- Closes the underside of a robot arm's pedestal and carries its supply socket.
- Datum: the pedestal's ledge and axis. The ledge runs from 104 to 116 mm diameter, at the bottom of a 116 mm recess, 18 mm deep from the deck.
- The ledge has four M3 threads on a 110 mm circle, at 0, 90, 180 and 270°.
- Socket: MIL-DTL-38999 shell 15, central. It needs a 26.2 mm opening and M3 fixings on a 24.6 mm square, whose sides lie along 0 and 90°. It stands 13 mm out from its seat, toward the deck, and may not touch it.
- Load: a hand's push of about 100 N as the plug is mated.
- Dry cabin air; six a year.

The socket needs 13 mm of the 18 mm recess, so the panel may be nearly 5 mm thick. I take 4 mm 6061-T6 sheet, which leaves 1 mm before the deck. It also gives eight turns of M3 thread for the socket's screws, so no loose nuts sit behind the panel among the cables.

A flat disc needs no more than a laser, then a jig for drilling and tapping. At 115.6 mm it drops into the recess with 0.2 mm a side. Four 3.2 mm holes on the 110 mm circle match the ledge, and the thread holes sit on the socket's square, with 2.8 mm of metal left between each thread and the opening.

The part in OpenSCAD (millimetres):

```openscad
// Connector panel.

$fn = 192;

CAP_PCD = 110;
PANEL_D = 115.6;
PANEL_T = 4;
SOCKET_D = 25.4;
SOCKET_HOLES = 24.6;
eps = 0.01;

// Holes on a bolt circle, through the panel
module bolt_circle(diameter, count, d) {
    for (k = [0 : count - 1])
        rotate([0, 0, 360 * k / count])
            translate([diameter / 2, 0, -eps])
                cylinder(d = d, h = PANEL_T + 2 * eps);
}

module socket_holes(d) {
    for (x = [-1, 1], y = [-1, 1])
        translate([x * SOCKET_HOLES / 2, y * SOCKET_HOLES / 2, -eps])
            cylinder(d = d, h = PANEL_T + 2 * eps);
}

difference() {
    cylinder(d = PANEL_D, h = PANEL_T);
    translate([0, 0, -eps])
        cylinder(r = SOCKET_D / 2 + 0.4, h = PANEL_T + 2 * eps);
    bolt_circle(CAP_PCD, 4, 3.2);
    socket_holes(3);  // threads are drawn plain
}
```
